Please design the short column that rises from a small boat's lower frame arm into a thruster carrier's sleeve. Measure from the sleeve's centre, downwards. The arm is 20 mm square steel tube with a 1 mm wall; its axis lies at 106.85 mm and runs inwards, square to the column. The sleeve is 22.6 mm square inside and reaches down to 35 mm. A matching column from above stops 4 mm short of the centre.

At 22 mm an M5 screw crosses the sleeve, inside a tube of 8 mm outside diameter. This tube must enter the column from the right, seen from the boat's middle, and stand on the inside of the far wall. Two columns, 100 mm apart, enter their sleeves together, and the frames are welded by hand.

Worst load: 4.5 N m of bending, when a thruster touches ground. It lives in fresh water and spray. We need 160 a year.

The column continues the arm, so it uses the same 20 × 20 × 1 mm S235 tube, sawn and drilled. Its section modulus is 434 mm³, and 4.5 N m gives about 10 MPa. A 45 degree mitre meets the arm's mitre and closes the corner for welding.

The free end stops 4 mm from the sleeve's centre, which leaves 8 mm between the two columns. In the sleeve there is 2.6 mm of play. The coat and the scatter of the sleeve's bore take about 0.4 mm of it, which leaves 2.2 mm. That takes 1 mm of error in the spacing of the hand-welded pair and 1 mm in that of the two sleeves, which are welded too. Two 3 mm bevels on the free end, on the sides that the screw crosses, lead both columns in together.

The screw hole lies 18 mm from the free end. It is 5.5 mm through both walls and opened to 8.5 mm in one, so the 8 mm tube passes the near wall and lands on the far one. Tightening then can't crush the 1 mm walls. The frame is coated after welding.

CAD program (OpenSCAD, mm):

```openscad
// Lower upright. Its origin lies on its axis at the free end, 4 mm below the sleeve's centre; z runs down to the arm, x points outward from the boat, and the 8 mm tube enters from +y.

$fn = 96;

W8 = 1.6;
M5_HOLE = 5.5;
PLATE_T = 4;
LOWER_PILLAR_L = 120;
UPPER_PILLAR_L = 60;
SHELF_T = 2.5;
STACK = (LOWER_PILLAR_L + SHELF_T + UPPER_PILLAR_L) / 2 + W8;  // from the sleeve's centre down to the top of the boat's bottom plate, under which the arm lies
TUBE = 20;
TUBE_WALL = 1;
TUBE_CORNER = 2;
UPRIGHT_NOSE = 3;
UPRIGHT_GAP = 4;  // from the sleeve's centre to the free end
SLEEVE_SCREW_Z = 22;
CRUSH_HOLE = 8.5;
ARM_Z = STACK + PLATE_T + TUBE / 2;
UPRIGHT_L = ARM_Z - UPRIGHT_GAP;
eps = 1;

module rounded_square(size, corner) {
    offset(r = corner) square(size - 2 * corner, center = true);
}

module tube_section(size = TUBE, wall = TUBE_WALL, corner = TUBE_CORNER) {
    difference() {
        rounded_square(size, corner);
        rounded_square(size - 2 * wall, corner - wall);
    }
}

// 45 degree mitre at the arm, longest at +x
module mitre() {
    reach = TUBE / 2 + eps;
    top = UPRIGHT_L + TUBE + eps;
    rotate([90, 0, 0])
        linear_extrude(TUBE + 2 * eps, center = true)
            polygon([
                [-reach, UPRIGHT_L - reach],
                [reach, UPRIGHT_L + reach],
                [reach, top],
                [-reach, top]
            ]);
}

// 45 degree bevel at the free end, on the +y side
module nose() {
    tip = TUBE / 2 - UPRIGHT_NOSE;
    rotate([90, 0, 90])
        linear_extrude(TUBE + 2 * eps, center = true)
            polygon([
                [tip - eps, -eps],
                [TUBE / 2 + eps, -eps],
                [TUBE / 2 + eps, UPRIGHT_NOSE + eps]
            ]);
}

difference() {
    linear_extrude(UPRIGHT_L + TUBE) tube_section();
    mitre();
    nose();
    mirror([0, 1, 0]) nose();
    translate([0, 0, SLEEVE_SCREW_Z - UPRIGHT_GAP])
        rotate([-90, 0, 0]) {
            cylinder(d = M5_HOLE, h = TUBE + 2 * eps, center = true);
            cylinder(d = CRUSH_HOLE, h = TUBE);
        }
}
```
